A fan housing hangs on the front of a vacuum pump, and this part carries it, closes most of its open back against hands and turns its air down over fins below. Measured from the pump's axis and the top of its 210 mm round foot, the foot has four M5 threads at 98 mm radius, ±15° and ±45° from the front, and two M6 screws with 12 mm washers at ±30°, around a 182 mm barrel; the housing's side walls have their inner faces 129 mm to each side, splayed 2° toward the back, with M4 screws 22 mm up, about 70 and 108 mm forward. The housing's back edge is 60 mm forward, its roof 96 mm up, and a hand may lean with 150 N on its top edge 194 mm forward; 1,000 a year, indoors.

All three jobs suit one bent sheet, laser cut from 4 mm 5052, which bends without cracking, and black anodised.

- The flat plate follows the barrel with 0.5 mm clearance and has slots 15 mm wide round the M6 washers, so it comes off without loosening the pump's own screws.
- An ear 32 mm high at each side is bent to the wall's 2° splay. Each has two 5.4 mm holes for M4 clinch nuts, because nobody can reach a loose nut inside the housing.
- A hand in the middle gives each ear 75 N, 105 mm ahead of it: 7.9 N·m of twist. In the 54 x 4 mm plate that is 3 × 7,900 / (54 × 16) = 27 MPa of shear, about a quarter of the yield in shear. At a corner it can double.
- Two wings 45 mm wide stand up behind the housing's open back, beside the barrel. They block hands and send the air down. Their outer top corners are cut off by 20 mm. The inner rear edge of each wing, 76 mm to the side and 53 mm forward, clears the barrel by 1.7 mm. At 74 mm it would clear by only 0.02 mm, and a bend slightly out of place or out of square would make it strike.

CAD program (FreeCAD, mm):

```python
"""Bracket."""

import FreeCAD as App
import Part
from FreeCAD import Vector
from math import cos, hypot, radians, sin, tan

BARREL_D = 182
FOOT_CIRCLE = 196
FOOT_SCREWS = 6
CLEAR = {3: 3.4, 4: 4.5, 5: 5.5, 6: 6.6}  # clearance holes, by thread
FRONT_Y = -200
SHROUD_W = 256
WALL = 3
DRAFT = 2
BRACKET_T, BRACKET_Y, BRACKET_W, EAR_H, EAR_HOLE_Z, EAR_HOLES, CLINCH_D = 4, -89, 54, 32, 22, (-19, 19), 5.4
WING_X, WING_W, WING_H, WING_CUT = 76, 45, 96, 20  # two wings, clear of the barrel, turn the air down over the base, and keep hands from the fans
WING_Y = BRACKET_Y + BRACKET_W / 2 + 1
BRACKET_ANGLES = (225, 255, 285, 315)

X, Y, Z = Vector(1, 0, 0), Vector(0, 1, 0), Vector(0, 0, 1)


def polar(r, angle):
    return r * cos(radians(angle)), r * sin(radians(angle))


def side_wall(side, y, z):
    """A place on the shroud's drafted left (-1) or right (1) wall, with x facing outward."""
    x = SHROUD_W / 2 + (y - FRONT_Y) * tan(radians(DRAFT))
    return App.Placement(Vector(side * x, y, z), App.Rotation(Z, side * (90 - DRAFT) - 90))


LEFT_EAR, EAR = [side_wall(side, BRACKET_Y, 0) * App.Placement(Vector(-WALL, 0, 0), App.Rotation())
                 for side in (-1, 1)]
BRACKET_HOLES = [polar(FOOT_CIRCLE / 2, a) for a in BRACKET_ANGLES]


def foot_slot(angle):
    """A radial slot around a foot screw, open to the barrel."""
    r = 15 / 2
    start, end = BARREL_D - FOOT_CIRCLE / 2, FOOT_CIRCLE / 2
    wire = Part.Wire([
        Part.LineSegment(Vector(start, -r, 0), Vector(end, -r, 0)).toShape(),
        Part.Arc(Vector(end, -r, 0), Vector(end + r, 0, 0), Vector(end, r, 0)).toShape(),
        Part.LineSegment(Vector(end, r, 0), Vector(start, r, 0)).toShape(),
        Part.Arc(Vector(start, r, 0), Vector(start - r, 0, 0), Vector(start, -r, 0)).toShape(),
    ])
    return Part.Face(wire).extrude(Z * BRACKET_T).rotated(Vector(), Z, angle)


def bracket_plate():
    """The flat middle of the bracket, between its bends."""
    ends = [EAR.multVec(Vector(-2 * BRACKET_T, y, 0)) for y in (-BRACKET_W / 2, BRACKET_W / 2)]
    points = ends + [Vector(-p.x, p.y, 0) for p in ends[::-1]]
    plate = Part.Face(Part.makePolygon(points + points[:1])).extrude(Z * BRACKET_T)
    barrel_r = BARREL_D / 2 + 0.5
    plate = plate.cut(Part.makeCylinder(barrel_r, BRACKET_T))
    for i in range(FOOT_SCREWS):
        plate = plate.cut(foot_slot(i * 360 / FOOT_SCREWS))
    # the upright edges where the barrel's cutout meets the slots and the back edge
    corners = [e for e in plate.Edges
               if e.BoundBox.ZLength > BRACKET_T / 2
               and abs(hypot(e.CenterOfMass.x, e.CenterOfMass.y) - barrel_r) < 1e-3]
    plate = plate.makeFillet(2, corners)
    for x, y in BRACKET_HOLES:
        plate = plate.cut(Part.makeCylinder(CLEAR[5] / 2, BRACKET_T, Vector(x, y, 0)))
    tabs = [Part.makeBox(WING_W, BRACKET_T, BRACKET_T, Vector(x, WING_Y - BRACKET_T, 0))
            for x in (WING_X, -WING_X - WING_W)]
    return plate.multiFuse(tabs).removeSplitter()


def bent_flange(width, height):
    """A flange that leaves the plate along x and bends up, with its width along y."""
    t, r = BRACKET_T, 2 * BRACKET_T
    c = cos(radians(45))
    wire = Part.Wire([
        Part.Arc(Vector(0, 0, 0), Vector(r * c, 0, r - r * c), Vector(r, 0, r)).toShape(),
        Part.LineSegment(Vector(r, 0, r), Vector(r, 0, height)).toShape(),
        Part.LineSegment(Vector(r, 0, height), Vector(t, 0, height)).toShape(),
        Part.LineSegment(Vector(t, 0, height), Vector(t, 0, r)).toShape(),
        Part.Arc(Vector(t, 0, r), Vector(t * c, 0, r - t * c), Vector(0, 0, t)).toShape(),
        Part.LineSegment(Vector(0, 0, t), Vector(0, 0, 0)).toShape(),
    ])
    return Part.Face(wire).extrude(Y * width)


def leaf_corners(flange):
    """The short edges through the sheet, above the bend."""
    return [e for e in flange.Edges
            if abs(e.Length - BRACKET_T) < 1e-5 and e.CenterOfMass.z > 2 * BRACKET_T + 1]


ear = bent_flange(BRACKET_W, EAR_H)
ear = ear.makeFillet(3, leaf_corners(ear))
ear = ear.translated(Vector(-2 * BRACKET_T, -BRACKET_W / 2, 0))
for y in EAR_HOLES:
    ear = ear.cut(Part.makeCylinder(CLINCH_D / 2, 3 * BRACKET_T, Vector(-2 * BRACKET_T, y, EAR_HOLE_Z), X))
ears = [ear.transformed(place.toMatrix()) for place in (LEFT_EAR, EAR)]

wing = bent_flange(WING_W, WING_H)
wing_place = App.Placement(Vector(WING_X + WING_W, WING_Y, 0), App.Rotation(Z, 90))
wing = wing.transformed(wing_place.toMatrix())
wing = wing.makeChamfer(WING_CUT, [max(leaf_corners(wing), key=lambda e: e.CenterOfMass.x)])
wing = wing.makeFillet(3, leaf_corners(wing))
wings = [wing, wing.mirror(Vector(), X)]

bracket = bracket_plate().multiFuse(ears + wings).removeSplitter()

result = bracket
Part.show(result)
```
